A camera on a robot's mast tilts about a fixed stub shaft at one side. This part sits in the camera's side wall and carries the camera on that shaft. The wall's inner face is zero, and outwards is positive.

- The wall is 5 mm aluminium with a 40 mm hole. Four M4 × 30 countersunk screws come through it at ±24 and ±15 mm, and end in the tilt gearmotor.
- The motor's flat face lies at −15, on the same axis.
- The shaft is 20 mm thick from −10 to +6, between a circlip and a shoulder, for two 6804 bearings (20 × 32 × 7). Then it is 24 mm thick for a 24 × 32 × 4 lip seal. Its flange begins at +11.
- The camera weighs 30 N, centred at −50.
- Outdoors, in spray. 60 a year.

Bearings, seal and motor must share one axis, so I turn every seat in one piece of 6061, which is light and can be anodised against the spray.

A 68 mm flange, 15 mm thick, fills the space between wall and motor. The four screws pass through it and clamp wall, boss and motor together. Their 4.5 mm holes leave 0.25 mm of play each way and the motor's flat face has no register, so its own 8 mm shaft must centre it in the stub shaft's bore before they are tightened. A 39.9 mm spigot locates in the wall's hole and ends at +10.5, 0.5 mm short of the shaft's flange. Fitted dry, the boss would let spray pass the 0.05 mm gap round the spigot, and the screws' holes, into the camera, so I have the flange's outer face and the four screw heads bedded in flange sealant. The screws are tightened while it is wet, so that the flange still seats on the wall, and it is renewed whenever the boss comes out.

Both bearings press into 31.98 mm bores, against a 2 mm rib of 28 mm bore between them. The outer bore runs on to hold the seal. The bearings' centres are only 9 mm apart, so the camera loads the inner one with 30 × 52.5 / 9 = 175 N, which is small for this size.

The part in CadQuery (millimetres):

```python
"""Tilt boss. z runs outward along the tilt axis from the camera's middle, so the wall's inner face is at z = 50."""

import cadquery as cq

SIDES = (-1, 1)
CLEAR = {3: 3.4, 4: 4.5, 5: 5.5, 6: 6.6, 8: 9, 10: 11, 12: 13.5, 16: 17.5}  # ISO 273 medium
BEARINGS = {"7004": (20, 42, 12, 27), "6005": (25, 47, 12, 32), "6205": (25, 52, 15, 33.6), "6210": (50, 90, 20, 62.8),
            "6804": (20, 32, 7, 23.8), "6805": (25, 37, 7, 28.8), "61916": (80, 110, 16, 93)}  # bore, outside, width, inner ring
SEAT = {size: d - 0.02 for size, (_, d, *_) in BEARINGS.items()}  # N7
TILT_BEARING_Y = (40, 49)
TILT_SEAL_Y = 56.5
LIP_SEAL_T = 4
CAMERA = 110
CAMERA_WALL = 5
TILT_SCREWS = [(u * 24, v * 15) for u in SIDES for v in SIDES]

# seats for two 6804 bearings and a lip seal; the flange's outer face and the screw heads are bedded in flange sealant
wall, end, (inner, outer) = CAMERA / 2 - CAMERA_WALL, TILT_SEAL_Y + LIP_SEAL_T, TILT_BEARING_Y
start = 35
edge = 0.5
flange, spigot, seat, shoulder = 68 / 2, 39.9 / 2, SEAT["6804"] / 2, 28 / 2

# half section about z, outside corners chamfered
section = [
    (flange - edge, start), (flange, start + edge),
    (flange, wall - edge), (flange - edge, wall),
    (spigot, wall),
    (spigot, end - edge), (spigot - edge, end),
    (seat + edge, end), (seat, end - edge),
    (seat, outer),
    (shoulder + edge, outer), (shoulder, outer - edge),
    (shoulder, inner + 7 + edge), (shoulder + edge, inner + 7),
    (seat, inner + 7),
    (seat, start + edge), (seat + edge, start),
]

result = (
    cq.Workplane("XZ")
    .polyline(section).close()
    .revolve(360, (0, 0), (0, 1))
    .copyWorkplane(cq.Workplane("XY", origin=(0, 0, wall)))
    .pushPoints(TILT_SCREWS)
    .hole(CLEAR[4])
)
```
